A 1.5 kg vacuum gripper, load included, hangs from its robot by this part, which is also the vacuum inlet and can be replaced when its thread wears. The robot's hollow G1/2 stud is 14 mm long and tightened to 20 N m; below, the part sits flush in a pocket 40.4 mm square and 8 mm deep, over a central seat of 26 mm diameter and 9.2 mm further depth with a 1 mm screen at its bottom. Four M4x14 screws on a 30 mm square, at 2.5 N m, enter the pocket's floor, a 28 x 2 mm O-ring seals there against -0.6 to 2 bar, and 300 parts are needed a year.

The stud asks for 14 mm of thread, but the pocket is only 8 mm deep, which holds 4.4 pitches. So an 8 mm hub carries the thread down into the seat. At 25.8 mm diameter it also centres the part, with 2.4 mm of wall outside the thread. It ends 0.2 mm above the screen, so the flange seats on the pocket's floor.

The 20 N m is held by friction: four screws of 3.1 kN, at 0.15 and a radius of 21.2 mm, resist 39 N m.

The O-ring groove runs round the hub. Its inner wall of 28.4 mm stretches the ring slightly, so it stays in place during fitting; 1.5 mm of depth squeezes it by a quarter. About 2 mm of metal remains between groove and screw holes. The screw heads stand on the top face and leave a flat circle of 34 mm for the stud's collar.

I mill it from 6061-T6 flat bar in two set-ups and anodise it clear.

The part in build123d (millimetres):

```python
"""Flange. Origin in the middle of the face that seats in the pocket. The G1/2 thread is both mount and vacuum inlet."""

from build123d import *

G12 = 20.955
M4_CLEAR = 4.5
G12_MOUTH = 21.6
EDGE, CORNER_R = 0.3, 0.5  # edge break, and the radius of upright corners
GROOVE_W = 2.8
GROOVE_H = 1.5
HUB_SEAT_D = 26
FLANGE, FLANGE_SCREW_PITCH = 40, 30
FLANGE_H = 8
HUB_D, HUB_H = HUB_SEAT_D - 0.2, 8  # carries the thread on, and centres the flange
FLANGE_SCREWS = [(sx * FLANGE_SCREW_PITCH / 2, sy * FLANGE_SCREW_PITCH / 2) for sx, sy in ((-1, -1), (1, -1), (1, 1), (-1, 1))]
GROOVE_D = 28.4

with BuildPart() as flange:
    with BuildSketch():
        RectangleRounded(FLANGE, FLANGE, CORNER_R)
    extrude(amount=FLANGE_H)
    chamfer(flange.edges().filter_by(Plane.XY), EDGE)
    # Hub
    with BuildSketch():
        Circle(HUB_D / 2)
    extrude(amount=-HUB_H)
    chamfer(flange.edges().group_by(Axis.Z)[0], EDGE)
    with Locations(Location((0, 0, FLANGE_H)), Location((0, 0, -HUB_H), (180, 0, 0))):
        CounterSinkHole(G12 / 2, G12_MOUTH / 2, FLANGE_H + HUB_H, 90)
    with Locations(*[(x, y, FLANGE_H) for x, y in FLANGE_SCREWS]):
        CounterSinkHole(M4_CLEAR / 2, M4_CLEAR / 2 + EDGE, FLANGE_H, 90)
    # O-ring groove
    with BuildSketch():
        Circle(GROOVE_D / 2 + GROOVE_W)
        Circle(GROOVE_D / 2, mode=Mode.SUBTRACT)
    extrude(amount=GROOVE_H, mode=Mode.SUBTRACT)

result = flange.part
```
